- The last gear of a robot's forearm roll: it turns the tube's shaft. 1,500 a year.
- Datum: the face of a spacer that the wheel is clamped against; distances run towards the shaft nut.
- Shaft: seat Ø110.09, free from 0 to 78. The nut's neck, Ø126, presses at 80.
- Key: 28 wide, 63 long, centred at 37; its top lies 58 from the axis.
- Pinion: 12 teeth, module 3, 20°, profile shift +0.3, 153 from the axis, teeth from 32 to 80.
- On the pinion's shaft sits a larger gear, from 8 to 28, that comes within 68.2 of this axis.
- The case leaves Ø280.
- Ratio 7.5; torque 1,320 N m rated, 2,800 peak, both ways.
- Backlash about 0.05 in all; runs in oil.

A ratio of 7.5 to a 12-tooth pinion means 90 teeth. At 153 mm between centres the shifts must cancel, so this wheel has −0.3 and a tip diameter of 274.2, inside the case's 280.

Peak torque puts 2,800 / 0.135 = 20.7 kN on the teeth. They are 40 mm wide, from 36 to 76, so the pinion overlaps them at both ends. 16MnCr5 is hobbed, case-hardened and ground for that load.

The hub fills the 80 mm up to the nut, which gives the shrink fit of 0.09 its length and lets the nut clamp it against the spacer. The key backs the fit up; its way clears the key's top by 0.3. Beside the neighbouring gear the hub is Ø132, which leaves 2.2 mm. The disc between bore and teeth is solid.

The model, in build123d:

```python
"""Tube wheel. Z is its axis and runs towards the shaft nut; the spacer's face, the brief's 0, lies at Z = 158."""

import math
from dataclasses import dataclass
from build123d import *

CENTRE = (0, 0)
STOCK = 3  # on the machined faces of castings
LEAD_IN = 1
PITCH = {3: 0.5, 4: 0.7, 5: 0.8, 6: 1, 8: 1.25, 10: 1.5, 12: 1.75, 16: 2, 20: 2.5, 24: 3}
G_QUARTER, G_HALF = 13.157, 20.955  # ISO 228 pipe threads
PITCH |= {G_QUARTER: 1.337, G_HALF: 1.814}
TAP_DRILL = {3: 2.5, 4: 3.3, 5: 4.2, 6: 5, 8: 6.8, 10: 8.5, 12: 10.2, 16: 14, 20: 17.5, 24: 21, G_QUARTER: 11.8, G_HALF: 19}


def polar(r, angle, centre=CENTRE):
    return (centre[0] + r * math.cos(math.radians(angle)), centre[1] + r * math.sin(math.radians(angle)))


def spot(axis, u, v, level):
    return Vector(*{"x": (level, u, v), "y": (u, level, v), "z": (u, v, level)}[axis[-1]])


def sign(face):
    return -1 if face[0] == "-" else 1


def normal(face):
    return spot(face, 0, 0, sign(face))


def rect(u0, u1, v0, v1, r=0):
    return [(u0, v0, r), (u1, v0, r), (u1, v1, r), (u0, v1, r)]


def legs(corners):
    """Each corner with its radius and the unit ways in and out of it."""
    points = [Vector(*c[:2]) for c in corners]
    return [(p, (*c, 0)[2], (p - points[k - 1]).normalized(), (points[(k + 1) % len(points)] - p).normalized()) for k, (p, c) in enumerate(zip(points, corners))]


def inset(corners, by):
    """The outline that runs so far inside this one."""
    hand = math.copysign(1, sum(a[0] * b[1] - a[1] * b[0] for a, b in zip(corners, corners[1:] + corners[:1])))
    inner = []
    for p, r, a, b in legs(corners):
        q = p + Vector(-a.Y - b.Y, a.X + b.X) * (hand * by / (1 + a.dot(b)))
        inner.append((q.X, q.Y, r and max(r - by * math.copysign(1, hand * a.cross(b).Z), 1)))
    return inner


def bends(corners):
    """Start, middle and end of the arc at each corner."""
    arcs = []
    for p, r, a, b in legs(corners):
        half = math.acos(max(-1, min(1, a.dot(b)))) / 2
        arcs.append((p - a * r * math.tan(half), p + (b - a).normalized() * r * (1 / math.cos(half) - 1), p + b * r * math.tan(half)) if r else (p, p, p))
    return arcs


def sketch(corners, place):
    arcs, lines = [[place(p.X, p.Y) for p in arc] for arc in bends(corners)], []
    for arc, following in zip(arcs, arcs[1:] + arcs[:1]):
        if (arc[2] - arc[0]).length > 1e-6:
            lines.append(Edge.make_three_point_arc(*arc))
        if (following[0] - arc[2]).length > 1e-6:
            lines.append(Edge.make_line(arc[2], following[0]))
    return Face(Wire(lines))


def outline(axis, corners, level):
    return sketch(corners, lambda u, v: spot(axis, u, v, level))


CUT = Mode.SUBTRACT
ASIDE = Mode.PRIVATE


def merge(solid, mode, blend):
    if mode != ASIDE:
        add(solid, mode=mode)
    if blend:
        fillet(edges(Select.NEW), blend)
    return solid


def pad(axis, corners, start, end, edge=(0, 0), draft=0, blend=0, mode=Mode.ADD):
    """An extrusion that narrows by its draft from start to end, with the edges at each end rounded (chamfered, if negative) and a blend where it meets the part."""
    if draft:
        tip = inset(corners, abs(end - start) * math.tan(math.radians(draft)))
        solid = loft([outline(axis, corners, start), outline(axis, tip, end)], ruled=True, mode=ASIDE).solid()
    else:
        solid = extrude(outline(axis, corners, start), end - start, dir=normal(axis[-1]), mode=ASIDE).solid()
    for level, radius in zip((start, end), edge):
        if radius:
            rim = [e for e in solid.edges() if abs(e.center().dot(normal(axis[-1])) - level) < 1e-4]
            solid = solid.fillet(radius, rim) if radius > 0 else solid.chamfer(-radius, None, rim)
    return merge(solid, mode, blend)


def turned(axis, profile, centre=CENTRE, blend=0, mode=Mode.ADD):
    """A revolve of corners (radius, level) about the axis through centre."""
    half = sketch(profile, lambda r, level: spot(axis, centre[0], centre[1] - r, level))
    return merge(revolve(half, Axis(spot(axis, *centre, 0), normal(axis[-1])), mode=ASIDE).solid(), mode, blend)


def rod(d, start, end, bore=0):
    return [(bore / 2, start), (d / 2, start), (d / 2, end), (bore / 2, end)]


def stepped(start, steps, bore=0, edge=0.5, leads=()):
    """The profile of a shaft or wheel from steps (diameter, up to level), chamfered at both ends and at the mouths of its bore; the diameters in leads have a lead-in.
    A third size in a step is the length of a cone that leads to it."""
    profile, level = [], start
    for k, (d, end, *cone) in enumerate(steps):
        rises, falls = (d in leads and 0 <= i < len(steps) and steps[i][0] < d for i in (k - 1, k + 1))
        profile += [(d / 2 - LEAD_IN, level), (d / 2, level + 2 * LEAD_IN)] if rises else [(d / 2, level + sum(cone))]
        profile += [(d / 2, end - 2 * LEAD_IN), (d / 2 - LEAD_IN, end)] if falls else [(d / 2, end)]
        level = end
    first, last = steps[0][0] / 2, steps[-1][0] / 2
    profile = [(first - edge, start), (first, start + edge), *profile[1:-1], (last, level - edge), (last - edge, level)]
    r = bore / 2
    return profile + ([(r + edge, level), (r, level - edge), (r, start + edge), (r + edge, start)] if bore else [(0, level), (0, start)])


@dataclass
class Holes:
    """Holes that enter a face at a level: "drill", "flat" (a counterbore or spot face), "tap" or "ream"."""
    face: str
    level: float
    spots: list
    d: float
    depth: float
    kind: str = "drill"

    @property
    def pilot(self):
        """The drill's diameter and its depth to the shoulder."""
        if self.kind == "tap":
            return TAP_DRILL[self.d], self.depth + 2 * PITCH[self.d]
        return (self.d - (0.2 if self.d <= 13 else 0.5), self.depth + 0.5) if self.kind == "ream" else (self.d, self.depth)

    def tools(self):
        d, deep = self.pilot
        profile = [(0, -1), (self.d / 2, -1), (self.d / 2, self.depth)] + ([(d / 2, self.depth), (d / 2, deep)] if d < self.d else [])
        profile.append((0, deep if self.kind == "flat" else deep + 0.3 * d))
        hole = turned(self.face, [(r, self.level - sign(self.face) * h) for r, h in profile], mode=ASIDE)
        return [hole.moved(Pos(spot(self.face, *s, 0))) for s in self.spots]

    def threads(self):
        return [{"male": False, "d": self.d, "pitch": PITCH[self.d], "from": list(spot(self.face, *s, self.level)),
                 "to": list(spot(self.face, *s, self.level - sign(self.face) * self.depth))} for s in self.spots]


@dataclass
class Seat:
    """A bore from its mouth down to a floor, with a lead-in; without a mouth, a round machined face. Inside core the casting is open."""
    face: str
    centre: tuple
    d: float
    floor: float
    mouth: float = None
    core: float = 0
    lead_in: bool = True

    def tools(self):
        r, s = self.d / 2, sign(self.face)
        if self.mouth is None:
            profile = rod(self.d, self.floor, self.floor + s * (STOCK + 1), self.core)
        elif not self.lead_in:
            profile = rod(self.d, self.floor, self.mouth + s)
        else:
            profile = [(0, self.floor), (r, self.floor), (r, self.mouth - s * LEAD_IN), (r + 2 * LEAD_IN, self.mouth + s * LEAD_IN), (0, self.mouth + s * LEAD_IN)]
        return [turned(self.face, profile, self.centre, mode=ASIDE)]


@dataclass
class Flat:
    """A machined face: a band of that width along the corners, and so many laps further in."""
    face: str
    corners: list
    level: float
    width: float = 50
    laps: int = 1

    def tools(self):
        return [pad(self.face, inset(self.corners, -self.width / 2), self.level, self.level + sign(self.face) * (STOCK + 1), mode=ASIDE)]


@dataclass
class BackFaces:
    """Screw seats behind a flange, cut from its rim by a disc cutter that stops at the spots; with a lap, it enters through a bore and goes round a circle of that radius."""
    face: str
    level: float
    spots: list
    d: float
    width: float
    lap: float = 0

    def tools(self):
        return [turned(self.face, rod(self.d + 2 * self.lap, self.level, self.level - sign(self.face) * self.width), s, mode=ASIDE) for s in self.spots]


@dataclass
class RingLeads:
    """Cones in the mouths of holes of diameter d, over which an O-ring slides in (ISO 3601-2)."""
    face: str
    level: float
    spots: list
    d: float
    length: float = 1.5
    angle: float = 20

    def radius(self, depth):
        return self.d / 2 + (self.length - depth) * math.tan(math.radians(self.angle))

    def tools(self):
        ends = (-1, self.length + 1)
        profile = [(0, ends[0]), *[(self.radius(h), h) for h in ends], (0, ends[1])]
        return [turned(self.face, [(r, self.level - sign(self.face) * h) for r, h in profile], s, mode=ASIDE) for s in self.spots]


def machine(*cuts):
    """Faces and seats first, then the holes."""
    for kind in (Flat, Seat, BackFaces, Holes, RingLeads):
        if tools := [tool for cut in cuts if isinstance(cut, kind) for tool in cut.tools()]:
            add(tools, mode=CUT)


@dataclass
class Gear:
    """Involute spur teeth about Z, 20 degrees, with a tooth on +X."""
    module: float
    teeth: int
    start: float
    end: float
    shift: float = 0
    backlash: float = 0.08

    @property
    def tip(self):
        return self.module * (self.teeth + 2 + 2 * self.shift)

    def cut(self):
        pitch_r, pressure = self.module * self.teeth / 2, math.radians(20)
        base, root, over = pitch_r * math.cos(pressure), self.tip / 2 - 2.25 * self.module, self.tip / 2 + 0.05 * self.module
        thick = self.module * (math.pi / 2 + 2 * self.shift * math.tan(pressure)) - self.backlash
        foot = base if base - root > 0.5 else root
        radii = [foot + (over - foot) * (k / 5) ** 1.5 for k in range(6)]
        rolls = [math.acos(min(1, base / r)) for r in radii]
        halves = [math.degrees(thick / 2 / pitch_r + math.tan(pressure) - pressure - math.tan(a) + a) for a in rolls]
        halves[0] += math.degrees(0.04 * self.module / root) if foot == root else 0  # the hob's tip leaves the foot a little thicker
        step, at, lines = 360 / self.teeth, lambda r, angle: Vector(*polar(r, angle), self.start), []
        for middle in (step * k for k in range(self.teeth)):
            rising, falling = ([at(r, middle + side * h) for r, h in zip(radii, halves)] for side in (-1, 1))
            floor = [falling[0], *([at(root, middle + 1.03 * halves[0]), at(root, middle + step - 1.03 * halves[0])] if foot > root else []), at(radii[0], middle + step - halves[0])]
            flanks = [Edge.make_three_point_arc(f[0], f[3], f[5]) if foot == root else Edge.make_spline(f) for f in (rising, falling[::-1])]
            lines += [flanks[0], Edge.make_line(rising[-1], falling[-1]), flanks[1], *(Edge.make_line(a, b) for a, b in zip(floor, floor[1:]))]
        gaps = Face(Wire.make_circle(over + 1, Plane.XY.offset(self.start)), [Wire(lines)])
        extrude(gaps, self.end - self.start, dir=(0, 0, 1), mode=CUT)


@dataclass
class Key:
    """A parallel key on the +X side of a shaft of diameter d (DIN 6885): sunk so deep in the shaft, about its middle at level."""
    d: float
    width: float
    height: float
    length: float
    sunk: float
    level: float

    @property
    def top(self):
        return self.d / 2 - self.sunk + self.height

    @property
    def corners(self):
        return rect(-self.width / 2, self.width / 2, self.level - self.length / 2, self.level + self.length / 2, self.width / 2)

    def seat(self):
        pad("x", self.corners, self.d / 2 - self.sunk, self.d / 2 + 1, mode=CUT)

    def way(self, start, end):
        pad("z", rect(0, self.top + 0.3, -self.width / 2 - 0.01, self.width / 2 + 0.01), start, end, mode=CUT)


MESH_PLAY = 0.025  # each gear's share of the backlash


def make_gear(profile, gear, *holes, key=None):
    with BuildPart() as piece:
        turned("z", profile)
        gear.cut()
        if key and profile[-1][0]:
            key.way(profile[0][1] - 1, max(c[1] for c in profile) + 1)
        elif key:
            key.seat()
        machine(*holes)
    return piece.part


TUBE_WHEEL = Gear(3, 90, 194, 234, -0.3, MESH_PLAY)
TUBE_KEY = Key(110, 28, 10, 63, 7, 195)
TUBE_WHEEL_PROFILE = stepped(158, [(132, TUBE_WHEEL.start), (TUBE_WHEEL.tip, TUBE_WHEEL.end), (140, 238)], TUBE_KEY.d)

result = make_gear(TUBE_WHEEL_PROFILE, TUBE_WHEEL, key=TUBE_KEY)
```
